- Two of these mesh in a metering pump for epoxy resin. One is driven and the other idles; the same part should serve in both places.
- Axes 34 mm apart, each in a chamber of 38.05 mm bore, 20 mm deep between flat ground plates.
- Both sit on 11.99 mm steel. The driving shaft has a 4 mm round pin (m6, 4.004 to 4.012 mm) standing out radially at mid-width, its tip 7.7 mm from the axis and tapered to 3.4 mm across.
- At least 8 cm³ a turn, at up to 80 rpm and 25 bar.
- Leakage past sides and tips decides the mixing ratio, so it must stay as small as the fits allow.
- Driving torque 3.4 N m at full pressure.
- The resin is the only lubricant.
- 120 a year.

The centres and chamber leave room for module 2 with 17 teeth: 34 mm pitch diameter and 38 mm outside. That gives 2π × 2² × 17 × 20 = 8.5 cm³ a turn, and 17 teeth of 20 degrees can be hobbed practically without undercut.

The tips clear the chamber by 0.025 mm. The gear is 19.98 mm wide, which leaves 0.02 mm of side play in total. Such gaps only last if the surfaces don't wear, so the gear is 16MnCr5, turned, hobbed, broached, case-hardened and then ground.

The bore is 12 mm, 0.01 over the shaft. A 4.05 mm keyway runs through the full width with its floor 7.8 mm from the axis, 0.1 beyond the pin's tip. It leaves 6.7 mm of metal under the tooth roots. On the idler the keyway simply stays empty, which saves a second part. The pin is up to 4.012 mm wide, so with a keyway of exactly 4 mm the gear would neither slide over the pin nor float between the plates. The keyway is therefore held to 4.03 to 4.08 mm, measured after hardening, which leaves 0.018 to 0.076 mm of play on the pin. Each tooth is 0.1 mm thinner than half the pitch, for backlash.

CAD program (CadQuery, mm):

```python
"""Resin gear."""

import math
import cadquery as cq

GEAR_MODULE, GEAR_TEETH, GEAR_BACKLASH = 2, 17, 0.1
SIDE_PLAY = 0.02
GEAR_CENTRES = GEAR_MODULE * GEAR_TEETH
GEAR_D = GEAR_MODULE * (GEAR_TEETH + 2)
RESIN_GEAR = 20
PUMP_BORE = 12
DRIVE_PIN = (4, 8)
KEYWAY_TO = 7.8
KEYWAY_R = 0.5
KEYWAY_PLAY = 0.05  # over the pin's nominal width; the keyway is held to 4.03 to 4.08 after hardening


def gear_section():
    """Involute teeth of 20 degrees; a tooth stands on +x."""
    pitch_r, alpha = GEAR_CENTRES / 2, math.radians(20)
    base_r, root_r = pitch_r * math.cos(alpha), pitch_r - 1.25 * GEAR_MODULE
    involute = lambda r: math.tan(a := math.acos(base_r / r)) - a
    half = lambda r: (math.pi * GEAR_MODULE / 2 - GEAR_BACKLASH) / (2 * pitch_r) + involute(pitch_r) - involute(r)
    at = lambda r, a: (r * math.cos(a), r * math.sin(a))
    flank = [(r, half(r)) for r in (base_r + (GEAR_D / 2 - base_r) * k / 4 for k in range(5))]
    neck, foot = (root_r + 0.8, half(base_r)), (root_r, half(base_r) + 0.045)
    pitch = 2 * math.pi / GEAR_TEETH

    section = cq.Workplane("XY").moveTo(*at(root_r, -foot[1]))
    for i in range(GEAR_TEETH):
        mid = i * pitch
        section = (
            section.lineTo(*at(neck[0], mid - neck[1]))
            .lineTo(*at(base_r, mid - flank[0][1]))
            .spline([at(r, mid - a) for r, a in flank[1:]], includeCurrent=True)
            .threePointArc(at(GEAR_D / 2, mid), at(GEAR_D / 2, mid + flank[-1][1]))
            .spline([at(r, mid + a) for r, a in flank[-2::-1]], includeCurrent=True)
            .lineTo(*at(neck[0], mid + neck[1]))
            .lineTo(*at(root_r, mid + foot[1]))
            .threePointArc(at(root_r, mid + pitch / 2), at(root_r, mid + pitch - foot[1]))
        )
    return section.close()


def make_pump_gear(width):
    keyway = (
        cq.Workplane("XY")
        .box(KEYWAY_TO, DRIVE_PIN[0] + KEYWAY_PLAY, width, centered=(False, True, False))
        .edges("|Z and >X")
        .fillet(KEYWAY_R)
    )
    return (
        gear_section()
        .extrude(width - SIDE_PLAY)
        .faces(">Z")
        .workplane(origin=(0, 0, 0))
        .hole(PUMP_BORE)
        .cut(keyway)
    )


result = make_pump_gear(RESIN_GEAR)
```
